Where two aluminium plates meet at a right angle in a dispensing machine's moving and fixed structure, this brace keeps the corner square; each machine has three such corners and uses four braces, so 240 are needed a year. Measured from the inside corner, one plate has holes for M6 cap screws at 20 and 46 mm and the other at 30 and 56 mm, all on the brace's middle plane, with the screws put in from the outer faces. The worst corner carries a vertical axis of about 20 kg, 137 mm out from the corner and shared by two braces, which makes some 13 N m on each that tries to open or close the angle.

The screws come from outside, so the brace needs threads in its two square edges. A folded sheet bracket would bend at its own corner, so I mill a solid piece from 18 mm aluminium. That leaves 6 mm of metal on each side of an M6 thread.

The legs are 82 and 90 mm long and reach well past the outer screws. A sloping edge joins them and leaves 10 mm at each tip. It saves weight where there is little load and keeps full depth behind the screws.

With 13 N m on the corner, the outer screw of the shorter pair, 46 mm out, pulls about 13 / 0.046 = 280 N, which is little for M6. The threads are 14 mm deep. The holes in the two edges start at 20 and 30 mm, so the drilled ends stay about 10 mm apart inside the corner. The shape is the same on both sides, so one piece fits either hand.

The model, in FreeCAD:

```python
"""Gusset. Origin in the corner that it braces."""

import math
import FreeCAD as App
import Part
from FreeCAD import Vector

PITCH = {3: 0.5, 4: 0.7, 5: 0.8, 6: 1, 8: 1.25, 16: 2}
TAP_DRILL = {3: 2.5, 4: 3.3, 5: 4.2, 6: 5, 8: 6.8, 16: 14}
TAP_DEPTH = {3: 8, 4: 10, 5: 12, 6: 14, 8: 19}
GUSSET = (82, 90)
GUSSET_T = 18
GUSSET_TIP = 10
GUSSET_ALONG, GUSSET_DOWN = (20, 46), (30, 56)


def outline(points, z):
    corners = [Vector(x, y, z) for x, y in points]
    return Part.Face(Part.makePolygon(corners + corners[:1]))


def drill(body, places, direction, diameter, depth, point=False):
    for place in places:
        body = body.cut(Part.makeCylinder(diameter / 2, depth, place, direction))
        if point:
            height = diameter / 2 / math.tan(math.radians(70))
            body = body.cut(Part.makeCone(diameter / 2, 0, height, place + direction * depth, direction))
    return body


def tap(body, places, direction, size, depth=None):
    """A blind tapped hole, drilled three pitches deeper than its thread."""
    depth = depth or TAP_DEPTH[size]
    body = drill(body, places, direction, TAP_DRILL[size], depth + 3 * PITCH[size], point=True)
    return drill(body, places, direction, size, depth)


along, down = GUSSET
profile = outline([(0, 0), (along, 0), (along, GUSSET_TIP), (GUSSET_TIP, down), (0, down)], -GUSSET_T / 2)
gusset = profile.extrude(Vector(0, 0, GUSSET_T))
gusset = tap(gusset, [Vector(x, 0, 0) for x in GUSSET_ALONG], Vector(0, 1, 0), 6)
gusset = tap(gusset, [Vector(0, y, 0) for y in GUSSET_DOWN], Vector(1, 0, 0), 6)

result = gusset
Part.show(result)
```
